A gantry carriage runs on two level profile rails fixed to the upright front face of a welded box beam, wall 10 mm. That face is not flat enough for them, so each rail gets three seats in a row. Design the seat.

The rail is 34 mm wide and 2,120 mm long, with 27 M8 screws at 80 mm along its middle; nine fall on each seat. Measured from the rail's underside, the carriage's bearing blocks pass 7.5 mm out, and overhang the rail on both sides. The carriage and its load weigh 5.5 kN and may hang on the upper rail alone, pulling across it. The fabricator can machine 900 mm in one setting. We need 240 a year.

Flat bar, 50 x 20 mm in S235, is welded to the beam first and milled afterwards, so the finished face no longer depends on the tube or the weld.

Milling takes the bar down to 12 mm under the rail and leaves a shoulder 8 mm wide and 5 mm high along one edge. Mounted with the shoulder below the rail, it carries the 5.5 kN directly and the screws only clamp. It also sets the rail straight. At 5 mm it passes 2.5 mm under the bearing blocks.

The seat is 700 mm long, within one machine setting, and leaves 20 mm between neighbours. Nine M8 threads at 80 mm lie 17 mm from the shoulder, half the rail's width. They are tapped after welding.

The part in FreeCAD (millimetres):

```python
"""Y rail seat, along x. z = 0 lies on the beam and the rail's underside at z = 12; the shoulder's flank is y = 0, and +y points up once mounted."""

import FreeCAD as App
import Part
from FreeCAD import Vector


def row(pitch, count):
    return [(k - (count - 1) / 2) * pitch for k in range(count)]


RAIL_W = 34
RAIL_PITCH = 80
SEAT_T = 12
SHOULDER = 5
RAIL_SEAT = (50, 8, RAIL_W / 2)
Y_SEAT_HOLES = row(RAIL_PITCH, 9)
Y_SEAT_L = 700


def holes(shape, points, d):
    """Through holes along z."""
    box = shape.BoundBox
    drills = [Part.makeCylinder(d / 2, box.ZLength + 2, Vector(x, y, box.ZMin - 1)) for x, y in points]
    return shape.cut(drills)


length = Y_SEAT_L
section = RAIL_SEAT
stations = Y_SEAT_HOLES

width, land, screws = section
profile = [(-land, 0), (width - land, 0), (width - land, SEAT_T), (0, SEAT_T), (0, SEAT_T + SHOULDER), (-land, SEAT_T + SHOULDER)]
outline = Part.makePolygon([Vector(-length / 2, y, z) for y, z in profile + profile[:1]])
bar = Part.Face(outline).extrude(Vector(length, 0, 0))
bar = holes(bar, [(x, screws) for x in stations], 8)  # M8 threads, drawn 8 mm wide; the drill runs on into the beam's wall

result = bar
Part.show(result)
```
